This beam ties the hull of a tracked carrier to its two track frames near the rear. Take the machine's centreline as datum. The beam passes through a 50.5 mm square opening, corners R6, in each of two upright hull plates whose outer faces stand at ±445 mm. It ends against the flat side plates of the track frames at ±545.2 mm. It rests on the hull's 3 mm floor between the upright plates.

Ground load comes up at the tracks' middle, ±610 mm. For uneven ground, allow 7.4 kN at one end, with the hull pressing down at the upright plates. The machine lives outdoors, and the beam is closed off at both ends once it is built in. We need 120 a year.

The load makes this a bending job: 7.4 kN on a lever of 610 - 445 = 165 mm is 1.22 kN m where the beam enters the hull. The openings fix the outside at 50 mm square, so the wall is what I can choose.

Box tube with a 4 mm wall has a section modulus of about 9.8 cm³. That gives 124 MPa, a little over half the yield of S235. Ordinary structural tube is enough, and it welds without fuss.

The tube is sawn square to 1,090.5 mm, so each end butts flat on a track frame. It runs through the hull in one length, which spares it a splice where the bending is greatest. The welds at its ends still carry 7.4 kN on 610 - 545.2 = 64.8 mm, or 0.48 kN m. With both ends welded shut, hot air has to escape, so one 5 mm vent is drilled through a single wall at mid-length. That wall must face forward, since the floor would cover a vent in the underside. At mid-height the vent can't drain the tube, so it must be plugged after painting, or water that gets in will stay and rust the beam from inside.

The model, in build123d:

```python
"""Rear cross member, about its middle. Its length lies along x here, but across the machine once built in; the vented wall, at -z here, then faces forward."""

from build123d import *

CHEEK_T = 4.76
VENT = 5  # weld vent
CROSS = 50
CROSS_WALL = 4
TRACK_Y = 610
BEAM_W = 120
CHEEK_OUT = BEAM_W / 2 + CHEEK_T


def box_section(w, h, wall, corner=None):
    corner = corner or 1.5 * wall
    with BuildSketch(Plane.YZ) as section:
        RectangleRounded(w, h, corner)
        RectangleRounded(w - 2 * wall, h - 2 * wall, corner - wall, mode=Mode.SUBTRACT)
    return section.sketch


UNDER = (Align.CENTER, Align.CENTER, Align.MAX)
CROSS_L = 2 * (TRACK_Y - CHEEK_OUT)
w = CROSS
h = CROSS
wall = CROSS_WALL
length = CROSS_L

with BuildPart() as part:
    extrude(box_section(w, h, wall), amount=length / 2, both=True)
    Cylinder(VENT / 2, h, align=UNDER, mode=Mode.SUBTRACT)

result = part.part
```
